The tail of our robot's thin ABS shell overhangs the hull and needs support from the rear cover. Please design the piece that joins them. It is fixed to the shell for good, and must come away from the cover when the shell is lifted off.

Heights are from the ground, widths from the centre line. The cover is upright, with M5 threads at ±100, height 335. The screws have 12 mm rubber washers on both sides of your part, since the shell moves a little as it is formed and as it warms. Just behind the cover the shell's inner face is a shallow arc, at height 379.3 in the middle and 371.4 at ±120.

Keep above height 305, where a switch is turned by hand, and within ±136, where a charging socket begins. The load is the tail's weight and the shaking of driving, outdoors. Five a year.

Gluing is the simplest permanent joint to a thin shell, and it works best between like plastics, so the rib is ABS too. It is flat, so it can be routed from sheet with no mould. It must not be laser cut: ABS this thick melts and burns, and its fumes are poisonous.

The sheet is 8 mm thick to give the glue a land: about 240 mm of arc by 8 mm is 1,900 mm². The top edge follows the shell's arc through its three given points, so the glue line stays even. The rib spans ±120 mm, which leaves 16 mm to the socket's limit. The straight foot at height 322 keeps 17 mm above the switch's limit and 9.5 mm of material below the screw holes.

The two holes are 7 mm for M5 screws. That gives 1 mm of play all round for the shell's variation, and the 12 mm washers still cover them.

The model, in build123d:

```python
"""Shell rib, lying flat: X is the width from the centre line, Y the height from the ground, Z the thickness."""

from build123d import *

SIDES = (1, -1)  # left, right
COARSE = {4: 4.8, 5: 5.8, 6: 7}  # wide clearance holes, by thread; the M5 screws here take the M6 size
RIB_T, RIB_HALF, RIB_Z, RIB_SCREWS = 8, 120, (322, 371.4, 379.3), [(k * 100, 335) for k in SIDES]  # it ties the tail to the rear cover: foot, ends, crown

foot, ends, crown = RIB_Z
with BuildPart() as rib:
    with BuildSketch():
        with BuildLine():
            Polyline((-RIB_HALF, ends), (-RIB_HALF, foot), (RIB_HALF, foot), (RIB_HALF, ends))
            ThreePointArc((RIB_HALF, ends), (0, crown), (-RIB_HALF, ends))
        make_face()
    extrude(amount=RIB_T)
    with Locations(*RIB_SCREWS):
        Hole(COARSE[6] / 2)

result = rib.part
```
